A small pawl locks the upright of an arm support, and a light spring shuts it. This part seats that spring on the chassis plate. In the plate's plane, x runs from the shoulder axis through the pawl's tooth and y square to it; z is height over the plate.
- Two M3 threads in the plate, at (58, -3) and (53, 14).
- Pawl: from z = 3.2 to 7.96; it swings about (47, 27.5).
- Spring: 6 mm outside, 0.35 wire, 6 long when fitted. It lies along x at y = 12.5, z = 5.6, from the pawl's back at x = 53.5. A nub on the pawl enters it by 1.5 mm.
- Spring force: 0.9 N at most.
- The pawl's lift must end after 8.5 degrees, which moves the nub by 2.2 mm.
- A toothed rim turns at radius 48, and a casing at 64.5. A solenoid begins 10 degrees below the x axis.
- 100 a year.

With less than 1 N to bear, shape matters and strength doesn't. I sinter it in PA12: floor, wall and peg come out as one piece, without a mould.

The floor is a segment between radii 48.8 and 63.3, clear of rim and casing, and it starts at -9 degrees, before the solenoid. It is 2.4 mm thick. That leaves 0.8 mm under the pawl and still sinks the heads of two countersunk M3 screws.

A wall rises at x = 59.5, exactly the spring's fitted length from the pawl. Its outer face follows the floor's edge, so it is about 2.5 mm thick behind the spring. A 4.8 mm peg stands on it, inside the spring's 5.3 mm bore, and keeps the spring in place. The peg is 2.2 mm long and ends 2.3 mm from the pawl's nub, so it is also the stop for the pawl's lift.

CAD program (CadQuery, mm):

```python
"""Upright lock base."""

import math
import cadquery as cq

EAR_R = 62
RIM_R = 48
PAWL_T = 4.76
PAWL_BACK = 53.5
PAWL_SPRING_Y = 12.5
LOCK_SCREWS = [(58, -3), (53, 14)]
UPRIGHT_FLOOR = 2.4
UPRIGHT_LEVEL = 3.2
PAWL_SPRING = dict(wire=0.35, outer=6, coils=6, free=10.5, fitted=6)  # 0.65 N shut, 0.9 N open


def sin(degrees):
    return math.sin(math.radians(degrees))


def cos(degrees):
    return math.cos(math.radians(degrees))


def polar(r, degrees, about=(0, 0)):
    return about[0] + r * cos(degrees), about[1] + r * sin(degrees)


def pie(inner, outer, start, end):
    """A closed outline between two radii and two angles."""
    middle = (start + end) / 2
    return (
        cq.Workplane("XY")
        .moveTo(*polar(inner, start))
        .lineTo(*polar(outer, start))
        .threePointArc(polar(outer, middle), polar(outer, end))
        .lineTo(*polar(inner, end))
        .threePointArc(polar(inner, middle), polar(inner, start))
        .close()
    )


CLEAR = {2: 2.4, 3: 3.4, 4: 4.5, 5: 5.5, 6: 6.6}
SINK = {3: 6.72, 4: 8.96, 5: 11.2, 6: 13.44}  # ISO 10642 heads

SPRING_SEAT = PAWL_BACK + PAWL_SPRING["fitted"]


def lock_base(start, floor, level):
    """Seat of a pawl's spring, on a floor that begins at the angle start. Its peg ends the pawl's lift."""
    middle, y = level + PAWL_T / 2, PAWL_SPRING_Y
    height = middle + 3.4
    wall = (
        cq.Workplane("XY", origin=(SPRING_SEAT, y - 7, 0))
        .box(5, 10.4, height, centered=False)
        .intersect(cq.Workplane("XY").circle(EAR_R + 1.3).extrude(height))
    )
    peg = cq.Workplane("YZ", origin=(SPRING_SEAT, y, middle)).circle(4.8 / 2).extrude(-2.2)
    return (
        pie(RIM_R + 0.8, EAR_R + 1.3, start, 20)
        .extrude(floor)
        .union(wall)
        .union(peg)
        .copyWorkplane(cq.Workplane("XY", origin=(0, 0, floor)))
        .pushPoints(LOCK_SCREWS)
        .cskHole(CLEAR[3], SINK[3], 90, floor)
    )


result = lock_base(-9, UPRIGHT_FLOOR, UPRIGHT_LEVEL)
```
